I need the lower jaw of a cable clamp inside a robot's base. The leads above it twist as the robot turns, and none of that may reach the sockets. Datum is the centre of the connector plate, x across, y up.

Six leads pass at y 10: Ø15 at x -88 and -68, Ø4 at -32 and 4, Ø20 at -14, Ø8 at 48. An upper jaw, 18 mm high, closes on yours at y 10 with four M5x30 screws at x -103, -46, 18 and 61. Two posts with M8 threads end at x -46 and 18, y -15. Their M8x35 screws run parallel to the leads, with a washer Ø21 x 4 on each side of your piece, and need about 12 mm in the post. Jaws and leads must pass together through an opening of 224 x 122 mm centred on the datum. Indoors, dry, 200 a year.

The jaw has to grip six insulated leads without cutting them, so I make it of acetal, 15 mm thick. All the lead notches lie in one outline, which is milled from sheet; a 3 mm cutter enters even the Ø3.5 notches. Keep it off the laser: acetal this thick melts and burns there, and gives off formaldehyde. Only the screw holes are drilled afterwards.

The notches are half circles 0.5 mm smaller than each lead, so the closed clamp squeezes them. The bar runs from x -109 to 68, just past the outer screws, and passes the opening.

Its height of 36 mm comes from stacking two kinds of hole. At x -46 and 18 the M5 threads come down from the split, drilled about 15 mm deep, and the Ø9 holes for the posts cross below them. That leaves over 4 mm between the two. The lower edge at y -26 still backs the whole Ø21 washer. With 15 mm of jaw and two washers, an M8x35 screw has 12 mm left in the post.

The model, in CadQuery:

```python
"""Harness saddle."""

import math
import cadquery as cq

PITCH = {3: 0.5, 4: 0.7, 5: 0.8, 6: 1, 8: 1.25, 10: 1.5, 12: 1.75, 16: 2, 20: 2.5}
CORE = {3: 2.5, 4: 3.3, 5: 4.2, 6: 5, 8: 6.8, 10: 8.5, 12: 10.2, 16: 14}
CLEAR = {3: 3.4, 4: 4.5, 5: 5.5, 6: 6.6, 8: 9, 10: 11, 12: 13.5, 16: 17.5, 20: 22}
TRUNK_D = 20
MOTOR_LEAD_D = 15
SIGNAL_D = 8
THIN_D = 4
HARNESS_LANES = [(-88, MOTOR_LEAD_D), (-68, MOTOR_LEAD_D), (-14, TRUNK_D), (48, SIGNAL_D), (4, THIN_D), (-32, THIN_D)]
HARNESS_ENDS, HARNESS_Y, HARNESS_T, HARNESS_SQUEEZE = (-109, 68), 10, 15, 0.5
SADDLE_H = 36
HARNESS_SCREW_XS = (-103, -46, 18, 61)
POSTS = [(x, -15) for x in HARNESS_SCREW_XS[1:3]]


def tapped(size, grip, point=140):
    """Blind threads for screws that go in by grip, cut down along -y from the origin."""
    thread = grip + 2 * PITCH[size]
    depth = thread + 2 * PITCH[size]
    r, tip, top = size / 2, CORE[size] / 2, 0.01
    end = depth + tip / math.tan(math.radians(point / 2))
    return (
        cq.Workplane("XY")
        .polyline([(0, top), (0, -end), (tip, -depth), (tip, -thread), (r, -thread), (r, top)])
        .close()
        .revolve(360, (0, 0, 0), (0, 1, 0))
    )


result = (
    cq.Workplane("XY")
    .box(HARNESS_ENDS[1] - HARNESS_ENDS[0], SADDLE_H, HARNESS_T, centered=(True, True, False))
    .edges("|Z")
    .fillet(2)
    .translate((sum(HARNESS_ENDS) / 2, HARNESS_Y - SADDLE_H / 2, 0))
)

# Its notches are a little smaller than the leads.
for x, d in HARNESS_LANES:
    notch = cq.Workplane("XY", origin=(x, HARNESS_Y, -1)).circle((d - HARNESS_SQUEEZE) / 2).extrude(HARNESS_T + 2)
    result = result.cut(notch)

# holes for the posts' screws
result = result.faces(">Z").workplane(origin=(0, 0, HARNESS_T)).pushPoints(POSTS).hole(CLEAR[8])

# cap
cap_hole = tapped(5, 12)
for x in HARNESS_SCREW_XS:
    result = result.cut(cap_hole.translate((x, HARNESS_Y, HARNESS_T / 2)))
```
